- Upper half of a swivelling wheel carrier under a toy. Datum: where the level axle crosses the upright shaft, on the split with the lower half. Sizes in mm.
- Shaft: 2.0 in diameter. Its pinion, 8.5 across, fills heights 1.5 to 6.7.
- The toy's weight, up to 2.5 N, comes down through a washer, 5 across, at height 17.5.
- Chassis: a well 37 across with its roof at 11.2, then a bore narrowing from 6.3 to 5.5 round the hub.
- Axle: 2.0 thick on one side. On the other it has a 3.6 sleeve, with a thrust shoulder 6.25 from the middle.
- Wheels: 16 across, hubs from 7.9 outwards, treads 9 to 13.
- The lower half has sockets, 5.6 across and 1 deep, 11 before and behind the datum, for 2.6 × 8 tapping screws from below.
- Swivels at about 105 rpm at walls, greased; 100,000 a year.

The turret has to swivel without rubbing in its well and hold the axle square. A long hub does the first. It runs from height 7 to 17.5, five shaft diameters, with a 2.1 mm bore. The 0.1 mm of play then tilts the 35 mm rim by under 0.2 mm, against about 1 mm of room. The hub's upper end carries the washer; 2.5 N on some 14 mm² is negligible.

The body is a cup with 1.2 mm walls. Two ribs, 7 mm each side of the middle, have half bores on the split, so the finished axle is simply laid in. One fits the 3.6 mm sleeve and takes the thrust shoulder, the other fits the bare axle.

Two screw bosses stand clear of the wheels and reach 1 mm past the split into the lower half's sockets, which lines up the bearing halves.

Everything opens along the shaft, so ABS is injection moulded without slides.

The model, in CadQuery:

```python
"""Turret. Swivels on the upright shaft, in a hub five diameters long whose end carries the thrust washer."""

import math
import cadquery as cq

RIB_DRAFT = 0.7
LEAST_DRAFT = 0.55
PLAY = 0.2
LEAD_IN = 0.3
PILOT_D = 2.1
BOSS_D = 5.6
RUN_BORE = 2.1
SEAT_BORE = 2.16
HUB_D = 5.2
SLEEVE_D = 3.6
TURRET_D = 35
TURRET_TOP = 18.2
TURRET_WALL = 1.2
TURRET_HUB_BOTTOM = 15
TURRET_RIB_X = 7
TURRET_RIB_T = 1.5
TURRET_SCREW_Y = 11
THRUST_Z = 25.5
DRIVE_AXLE_Z = 8


def tan(angle):
    return math.tan(math.radians(angle))


def post(at, diameter, low, high, taper=RIB_DRAFT):
    """A round boss or core pin that has its diameter at Z = low and narrows toward Z = high."""
    length = abs(high - low)
    cone = cq.Solid.makeCone(
        diameter / 2,
        diameter / 2 - length * tan(taper),
        length,
        cq.Vector(*at, low),
        cq.Vector(0, 0, high - low),
    )
    return cq.Workplane(obj=cone)


def bore(diameter, mouth, end):
    """A hole from its chamfered mouth at Z = mouth to Z = end."""
    radius, throat = diameter / 2, mouth + math.copysign(LEAD_IN, end - mouth)
    return (
        cq.Workplane("XZ")
        .polyline([(0, mouth), (radius + LEAD_IN, mouth), (radius, throat), (radius, end), (0, end)])
        .close()
        .revolve(360, (0, 0, 0), (0, 1, 0))
    )


def turret_cup(height, floor):
    """Either half of the turret, from the axle's plane along Z: a cup with two ribs that bear the axle."""
    cup = (
        post((0, 0), TURRET_D, 0, height)
        .faces(">Z")
        .edges()
        .fillet(1)
        .cut(post((0, 0), TURRET_D - 2 * TURRET_WALL, 0, height - floor))
    )
    for x, hole in ((TURRET_RIB_X, SLEEVE_D + PLAY), (-TURRET_RIB_X, SEAT_BORE)):
        rib = (
            cq.Workplane("XY", origin=(x, 0, height - floor))
            .workplane(invert=True)
            .rect(TURRET_RIB_T, 10)
            .extrude(height - floor, taper=RIB_DRAFT)
        )
        axle = cq.Workplane("YZ", origin=(x, 0, 0)).circle(hole / 2).extrude((TURRET_RIB_T + 1) / 2, both=True)
        cup = cup.union(rib).cut(axle)
    return cup


top = TURRET_TOP - DRIVE_AXLE_Z
turret = (
    turret_cup(top, TURRET_WALL)
    .union(post((0, 0), HUB_D, top, THRUST_Z - DRIVE_AXLE_Z))
    .union(post((0, 0), HUB_D, top - 1, TURRET_HUB_BOTTOM - DRIVE_AXLE_Z))
    .cut(bore(RUN_BORE, THRUST_Z - DRIVE_AXLE_Z, TURRET_HUB_BOTTOM - DRIVE_AXLE_Z))
)
for y in (TURRET_SCREW_Y, -TURRET_SCREW_Y):
    turret = turret.union(post((0, y), BOSS_D, top - 1, -1))
    turret = turret.cut(post((0, y), PILOT_D + 0.1, -1, top - TURRET_WALL, LEAST_DRAFT))

result = turret
```
